A glazed cupboard stands on two upright cheeks above an open niche. Design the board between them: floor of the one, ceiling of the other. Its front and both ends are in full view.

Datum: x from the middle, y back from the cupboard sides' front edges, z from the cheeks' tops. Cheeks below and sides above (feet at z = 20) span x = ±373 to ±400 and end at y = 300. They are solid oak and swell 1.5% a year from front to back. Three 10 mm dowels, 60 long, join each pair through the board at x = ±386.5, y = 50, 150 and 250.

A back panel 6 thick and 781 wide runs past without a break, its front at y = 294, with one screw (3 × 20) at x = 0, z = 10. Two catches with 3 mm ears sit on top; their 3 × 16 screws are at x = ±8 and ±38, y = 28.1. Load: 200 N of dishes. 200 a year.

Edge-glued oak, with its width from front to back, swells with the cheeks and sides, so the glued dowels aren't sheared. The dowels need 20 mm in each piece, which fits a 20 mm board with holes right through. Spread over it, 200 N makes it sag about 0.55 mm: 5 × 200 × 746³ / (384 × 10,000 × 196,000).

The front and ends project 15 mm and are routed to an ogee, an 8 mm cove over a nose with 5 mm radii. The cove starts 2 mm outside the sides, so they stand wholly on the flat.

At the rear, a notch 6 mm deep lets the back panel pass. The cutter leaves 3 mm radii in its corners. I make it 788 mm wide, so that the straight part is 782 mm and the panel's square corners clear them.

Pilots for the catches and the back's screw finish the board.

CAD program (CadQuery, mm):

```python
"""Upper floor."""

import cadquery as cq

WIDTH = 800
UPPER_DEPTH = 300
SIDE_T = 27
BOARD_T = 20
OVERHANG, COVE_R, NOSE_R = 15, 8, 5  # ogee edge
BACK_T = 6
REBATE_W = 18
HALF = WIDTH / 2 - SIDE_T
RELIEF_R = 3
DOWEL_D = 10
CHEEK_DOWELS = (50, 150, 250)
DOWEL_XS = -HALF - SIDE_T / 2, HALF + SIDE_T / 2
CATCH_SCREW = (3, 16)
BACK_SCREW = (3, 20)
CATCH_X = 23
CATCH_EAR = 3
CATCH_SLOT_XS = (-15, 15)
CATCH_SLOT_Y = 6.9
STRIKE_T = 1.2
DOOR_T = 20
CATCH_Y = DOOR_T + STRIKE_T  # the catches' poles, from the front of the case
BOTH = (-1, 1)


def holes(body, plane, points, d, depth):
    return body.copyWorkplane(plane).pushPoints(points).hole(d, depth)


def pilots(body, plane, points, screw, through):
    """Pilot holes for a screw that first passes through so much."""
    return holes(body, plane, points, round(0.7 * screw[0], 1), screw[1] - through + 1)


def ogee_section(plane, width, thickness):
    """A board's section, with a cove over a rounded nose at both edges."""
    tip, ledge = width / 2, thickness - COVE_R
    root, top = tip - NOSE_R, tip - NOSE_R - COVE_R
    return (
        plane.moveTo(0, 0)
        .lineTo(root, 0)
        .tangentArcPoint((tip, NOSE_R), relative=False)
        .lineTo(tip, ledge - NOSE_R)
        .tangentArcPoint((root, ledge), relative=False)
        .tangentArcPoint((top, thickness), relative=False)
        .lineTo(0, thickness)
        .mirrorY()
    )


def moulded_board(depth, thickness, rebate_h):
    """A board with an ogee edge on three sides and a stopped rebate for the back panel."""
    rear = (0, depth, 0)
    across = ogee_section(
        cq.Workplane("XZ", origin=rear), WIDTH + 2 * OVERHANG, thickness
    ).extrude(depth + OVERHANG)
    along = ogee_section(
        cq.Workplane("YZ", origin=rear), 2 * (depth + OVERHANG), thickness
    ).extrude(WIDTH, both=True)
    rebate = (
        cq.Workplane("XY", origin=(0, depth, thickness - rebate_h))
        .box(2 * (HALF + REBATE_W + RELIEF_R), 2 * BACK_T, rebate_h, centered=(True, True, False))
        .edges("|Z")
        .fillet(RELIEF_R)
    )
    return across.intersect(along).cut(rebate)


top_face = cq.Workplane("XY", origin=(0, 0, BOARD_T))
rebate_face = cq.Workplane("ZX", origin=(0, UPPER_DEPTH - BACK_T, BOARD_T / 2))

floor = moulded_board(UPPER_DEPTH, BOARD_T, BOARD_T)
floor = holes(floor, top_face, [(x, y) for x in DOWEL_XS for y in CHEEK_DOWELS], DOWEL_D, BOARD_T)
floor = pilots(
    floor,
    top_face,
    [(s * CATCH_X + x, CATCH_Y + CATCH_SLOT_Y) for s in BOTH for x in CATCH_SLOT_XS],
    CATCH_SCREW,
    CATCH_EAR,
)
floor = pilots(floor, rebate_face, [(0, 0)], BACK_SCREW, BACK_T)

result = floor
```
